An upturned cup holds printing ink over a sliding etched plate. A ceramic ring under it seals against the plate and wipes it.

Heights are above the plate:
- The ring is 12 mm high, 90 mm outside and 82 mm in the bore. An O-ring of 79 x 2 mm seals it to the cup.
- A magnet carrier screws in from below by an M72 x 1 thread. The thread's end reaches 10.5 mm; its flange lies below 4 mm. It pulls the cup down with about 95 N.
- Two fixed 10 mm pins end at 23.5 mm, one on the cup's axis and one 28 mm behind it. They hold the cup against sliding and turning, but it must tilt and settle freely.
- An arm 32 mm wide crosses above at 31 mm.
- Refilling is through an M10 x 1 plug, with the cup in place.
- At least 30 ml above the carrier; ketone solvents. 60 a year.

Everything that must run true is round, so the cup is turned from 6061 bar, with the ring's seat and the carrier's seat cut in one chucking.

A spigot 81.9 mm across and 8 mm long enters the ring, and a 100 mm shoulder presses on its top. The groove floor is 79 mm, so the 2 mm O-ring is squeezed to 1.5 mm.

The M72 bore is 7 mm deep. Above it a 71 mm chamber, 9 mm high, brings the room over the carrier to about 38 ml.

The roof is 8 mm thick and its top stands at 28 mm, 3 mm below the arm. Two blind holes, 5 mm deep, take the pins with 0.5 mm left below the tips. The central one is 10.2 mm and locates the cup. The other is 11 mm and only stops it turning, so the pins do not fight. The plug hole is 26 mm off the axis, beside the arm.

CAD program (CadQuery, mm):

```python
"""Ink cup. z = 0 is the spigot's lower end, 4 mm above the plate."""

import cadquery as cq


class Turned:
    """A round piece, as (diameter, length) steps from z = 0 upward, outside and inside. A bore of 0 is solid."""

    def __init__(self, outside, inside=()):
        self.outside = outside
        self.inside = inside

    @property
    def length(self):
        return sum(length for _, length in self.outside)


def run(start, length):
    return start, start + length


CLEAR = {3: 3.4, 4: 4.5, 5: 5.5, 6: 6.6, 8: 9, 10: 11}
LEAD_IN = 0.5
PAD_Y = 280
PLATE_STROKE = 125
CUP_Y = PAD_Y + PLATE_STROKE
CUP = Turned([(81.9, 3), (79, 2.7), (81.9, 2.3), (100, 16)], [(72, 7), (71, 9), (0, 3), (10.2, 5)])  # M72 x 1 inside
FILL_PLUG = Turned([(10, 6.5), (8.4, 1.5), (14, 3)])
FILL_X = 26
CUP_PIN_YS = run(CUP_Y, 28)


def half_section(shape):
    """The section that a turned piece is revolved from."""
    def steps(rows):
        ends = [sum(length for _, length in rows[:k]) for k in range(len(rows) + 1)]
        return [(d / 2, z) for k, (d, _) in enumerate(rows) for z in ends[k:k + 2]]

    points = steps(shape.outside) + steps(shape.inside or [(0, shape.length)])[::-1]
    return cq.Workplane("XZ").polyline(points).close()


cup = (
    half_section(CUP)
    .revolve(360, (0, 0, 0), (0, 1, 0))
    .faces("<Z or >Z").edges().chamfer(LEAD_IN)
    .faces(">Z").workplane(origin=(0, 0, CUP.length))
    .pushPoints([(FILL_X, 0)])
    .hole(FILL_PLUG.outside[0][0], 10)
    .faces(">Z").workplane(origin=(0, 0, CUP.length))
    .pushPoints([(0, CUP_PIN_YS[1] - CUP_Y)])  # the second pin keeps the cup from turning
    .hole(CLEAR[10], CUP.inside[-1][1])
)

result = cup
```
